- Job: close the 3.5 mm refill port of a pH electrode against KCl solution. Its friction also has to keep the shutter that carries it in place, open or shut.
- Datum: the flat face round the port, measured outwards along the port's axis with the shutter closed.
- The shutter has a web from 1.1 to 2.4 mm, with a 4.2 mm hole on the port's axis. Inside the web is a channel 6 mm wide; outside it is a round pocket of 6.2 mm, open to the front.
- The part is pushed in from the front and must stay in without glue.
- It rubs along the smooth plastic face for 6 mm at each opening. When open, the gap inside the web is about 1.2 mm.
- The thumb should need no more than about 4 N, an estimate still to be tested.
- Wiped with 70% ethanol. 3,000 pieces a year.

A rivet of soft rubber seals the port and fastens itself. Silicone can be squeezed through the 4.2 mm hole and withstands KCl solution and ethanol. It is pressed in a mould whose split plate forms the waist, so no flash crosses the sealing face.

The pad is 5.6 mm across, and its flat face covers the port's edge by 0.75 mm all round. It is 1.4 mm thick in a gap of 1.1 mm, so it is squeezed by 0.3 mm, or about a fifth. In the open position nearly 0.2 mm of squeeze remains, which holds the shutter up. The channel leaves 0.2 mm on either side for the rubber to spread. The pad's edge is rounded by 0.3 mm.

The waist, 4.2 mm by 1.3 mm, fills the hole in the web. Pad and head overlap the hole by 0.7 and 1 mm a side, so neither slips through as the shutter moves. The head is 6.2 mm across, to fit the pocket, and has a low crown.

CAD program (CadQuery, mm):

```python
"""Port seal. z runs outwards along the port's axis from the electrode's axis; the flat face round the port is at z = 7.8."""

import cadquery as cq

SEAL_D, SEAL_PAD, SEAL_WAIST, SEAL_STEPS = 6.2, 5.6, 4.2, (7.5, 8.9, 10.2, 11.6)  # pad's face, waist from and to, crown


def rounded(corners):
    """A face through corners (x, y) or (x, y, radius)."""
    points = [corner[:2] for corner in corners]
    face = cq.Sketch().polygon(points + points[:1])
    for x, y, radius in (corner for corner in corners if len(corner) == 3):
        face = face.reset().vertices(cq.selectors.NearestToPointSelector((x, y, 0))).fillet(radius)
    return face.reset()


def turned(corners):
    """A profile revolved about z."""
    return cq.Workplane("XZ").placeSketch(rounded(corners)).revolve(360, (0, 0, 0), (0, 1, 0))


face, inner, outer, crown = SEAL_STEPS

result = turned([(0, face), (SEAL_PAD / 2, face, 0.3), (SEAL_PAD / 2, inner), (SEAL_WAIST / 2, inner), (SEAL_WAIST / 2, outer), (SEAL_D / 2, outer),
               (SEAL_D / 2, crown - 0.7), (SEAL_D / 4, crown, 6), (0, crown)])
```
